- Braces a small plate that holds hose couplings on the side of a robot's boom.
- The coupling plate is 12 mm thick and stands square on the boom's flat side. The brace sits in the corner between them.
- Datum: that corner. Coupling axes stand 62 and 45 mm out from the boom's side.
- Hexagons there measure 30 mm across flats on the outer coupling and 22 mm on the inner one. They must stay free.
- A snagged hose may pull the outer coupling with 2 kN along the boom.
- Falling rubble, mud and vibration.
- 200 a year.

A snagged hose bends the coupling plate at its root with 2 kN × 62 mm = 124 N m. A triangle in the corner stops the plate from rocking on its weld.

I make it of 6 mm S355 with two legs of 30 mm. That ends below both couplings' hexagons, the nearest of which begins about 32 mm out.

The inner corner is cut off by 6 mm, so the gusset passes over the seam between plate and boom. This leaves 24 mm of weld on each leg. If the gusset took the whole moment alone, at about 18 mm from the corner, 6.9 kN / (24 × 6) would give 48 MPa.

The tips end 4 mm blunt, because a sharp point would burn away in welding. The piece is laser-cut flat and needs no other work.

The model, in CadQuery:

```python
"""Bulkhead gusset."""

import cadquery as cq

BULKHEAD_GUSSET = (30, 6)

leg, t = BULKHEAD_GUSSET
piece = (
    cq.Workplane("XY")
    .polyline([(t, 0), (leg, 0), (leg, 4), (4, leg), (0, leg), (0, t)])
    .close()
    .extrude(t)
)

result = piece
```
